The amplifier in an array loudspeaker loses about 36 W in normal use, in air of up to 35 °C. This part carries the amplifier, closes the opening in the cabinet's back and gives off the heat outside, without a fan.

Datum: middle of the opening.

- Opening: 204 x 104 mm, corner radius 8 mm, with a foam seal round it that reaches 6 mm out.
- M4 nuts in the back at ±116 mm across and ±46 mm up.
- Amplifier base: 184 x 96 mm, against the inner face; M4 screws at ±84 and ±40 mm.
- Room outside: 129 mm toward the cabinet's middle, 160 mm the other way, 79 mm down, 85 mm up, 85 mm rearward.
- Temperature rise at most 35 K.
- Showers and knocks. 1,200 a year.

A rise of 35 K at 36 W allows about 1 K/W. Eighteen fins, 32 mm high and 128 mm long, give about 0.18 m² together with the plate. At 8 W/m²K in still air that is 0.7 K/W, or a 25 K rise.

The fins stand upright, so warm air rises between them and rain runs off. They are 3 mm thick with 9 mm gaps; each is thick enough to survive a knock.

One constant section suits an extrusion in 6063 aluminium, sawn to length, drilled, tapped and anodised black, which radiates better than bare metal.

The plate is 250 x 128 x 6 mm and covers the opening and its seal. The outermost fins end 103.5 mm from the middle, so the four 4.5 mm fixing holes at 116 mm stay open to a hex key. The M4 threads for the amplifier fall in gaps between fins, so the drill meets only the flat plate. At 38 mm overall depth it uses less than half of the room behind.

The model, in FreeCAD:

```python
"""Heat sink."""

import FreeCAD as App
import Part
from FreeCAD import Vector

BAY_PLATE = (250, 128)
BAY_SCREWS = [(x, y) for x in (-116, 116) for y in (-46, 46)]
SINK_T, FIN_T, FIN_HIGH, FIN_PITCH, FINS = 6, 3, 32, 12, 18
MODULE_SCREWS = [(x, y) for x in (-84, 84) for y in (-40, 40)]

width, long = BAY_PLATE

plate = Part.makeBox(width, long, SINK_T, Vector(-width / 2, -long / 2, 0))
fins = []
for i in range(FINS):
    x = (i - (FINS - 1) / 2) * FIN_PITCH
    fins.append(
        Part.makeBox(FIN_T, long, SINK_T + FIN_HIGH, Vector(x - FIN_T / 2, -long / 2, 0))
    )
sink = plate.multiFuse(fins).removeSplitter()

# every lengthwise edge except those on the underside
edges = [
    e for e in sink.Edges
    if e.BoundBox.YLength > long / 2 and e.BoundBox.ZMin > SINK_T / 2
]
sink = sink.makeFillet(1, edges)

holes = [
    Part.makeCylinder(r, SINK_T + FIN_HIGH + 2, Vector(x, y, -1))
    for r, screws in ((2.25, BAY_SCREWS), (2, MODULE_SCREWS))
    for x, y in screws
]

result = sink.cut(holes)
Part.show(result)
```
